- Connects one end of an AAA cell to a soldered lead in a toy's battery bay.
- Datum: the bay's roof and the cell's axis, which runs 5.4 mm below it.
- Slot in the end wall, open at the bottom: about 9 mm wide and 0.6 deep, behind plastic lips 1.1 mm thick that leave 7 mm open. The bay is 10.8 mm high.
- Plus end: the cell's pip, 3.7 mm across and at least 0.8 long, must make contact. A reversed cell's flat end, resting on the lips, must not.
- Minus end: the same piece carries a soldered spring, 4 mm outside, of 0.4 mm wire.
- Roof: 1.2 mm thick, with an opening of 1.1 x 3.6 mm for the lead's connection; a ceiling lies 4 mm above the datum.
- Current up to 0.3 A. Stays in when cells are changed.
- 400,000 a year, two per toy.

Polarity sets the one critical size. A dimple 0.8 mm high rises from the 0.4 mm plate and ends 0.4 mm behind the face of the lips. A pip of 0.8 mm reaches it; a flat end stops on the plastic. At the minus end the same dimple, 3.1 mm across at its root, centres the spring, which is 3.2 mm inside. One piece thus serves both ends.

The plate is 9 x 10 mm and slides up into the slot. Barbs stand out 0.2 mm on each side, sloped for entry and square below, so they bite when a cell drags the plate down.

A tag 3.2 mm wide passes the roof and ends 0.4 mm under the ceiling. Its 1 mm hole lies clear above the roof for the lead.

At 400,000 a year it is stamped from strip in a progressive die. DC01 steel takes the emboss, and nickel keeps the contact clean and solderable.

The model, in FreeCAD:

```python
"""Terminal, drawn flat: y points up from the bay's roof, z points from the end wall toward the cell, and the cell's axis crosses x = 0."""

import FreeCAD as App
import Part
from FreeCAD import Vector

BAY_Z = 13
CELL_Z = 7.6
CONTACT_T = 0.4
CONTACT_W = 9
CONTACT_H = 10
CONTACT_CORNER = 0.6
DIMPLE_D, DIMPLE_H, DIMPLE_Y = 1.5, 0.8, CELL_Z - BAY_Z  # 0.4 behind the slots' lips: a pip of 0.8 reaches it, a reversed cell does not
BARB, BARB_L, BARB_Y = 0.2, 1.2, -4
TAG_W, TAG_H, TAG_R, TAG_HOLE, TAG_HOLE_Z = 3.2, 3.6, 0.8, 1, 2


def upright_edges(shape):
    """The edges that run through the sheet's thickness."""
    return [e for e in shape.Edges if abs(e.CenterOfMass.z - CONTACT_T / 2) < 1e-3]


def contact_plate(width):
    plate = Part.makeBox(width, CONTACT_H, CONTACT_T, Vector(-width / 2, -CONTACT_H, 0))
    plate = plate.makeFillet(CONTACT_CORNER, upright_edges(plate))
    barbs = Part.makePolygon([
        Vector(width / 2, BARB_Y + BARB_L, 0),
        Vector(-width / 2, BARB_Y + BARB_L, 0),
        Vector(-width / 2 - BARB, BARB_Y, 0),
        Vector(width / 2 + BARB, BARB_Y, 0),
        Vector(width / 2, BARB_Y + BARB_L, 0),
    ])
    return plate.fuse(Part.Face(barbs).extrude(Vector(0, 0, CONTACT_T))).removeSplitter()


def dimple(x, z):
    """The body of an emboss that rises from the height z."""
    return Part.makeCone(DIMPLE_D / 2 + DIMPLE_H, DIMPLE_D / 2, DIMPLE_H, Vector(x, DIMPLE_Y, z))


tag = Part.makeBox(TAG_W, TAG_H, CONTACT_T, Vector(-TAG_W / 2, 0, 0))
tag = tag.makeFillet(TAG_R, [e for e in upright_edges(tag) if e.CenterOfMass.y > TAG_H - 1e-3])

terminal = contact_plate(CONTACT_W).fuse(tag).removeSplitter()
tag_roots = [
    e for e in upright_edges(terminal)
    if abs(e.CenterOfMass.y) < 1e-3 and abs(abs(e.CenterOfMass.x) - TAG_W / 2) < 1e-3
]
terminal = terminal.makeFillet(CONTACT_T / 2, tag_roots)
terminal = terminal.cut(Part.makeCylinder(TAG_HOLE / 2, CONTACT_T, Vector(0, TAG_HOLE_Z, 0)))
terminal = terminal.fuse(dimple(0, CONTACT_T))
terminal = terminal.cut(dimple(0, 0))

result = terminal.removeSplitter()
Part.show(result)
```
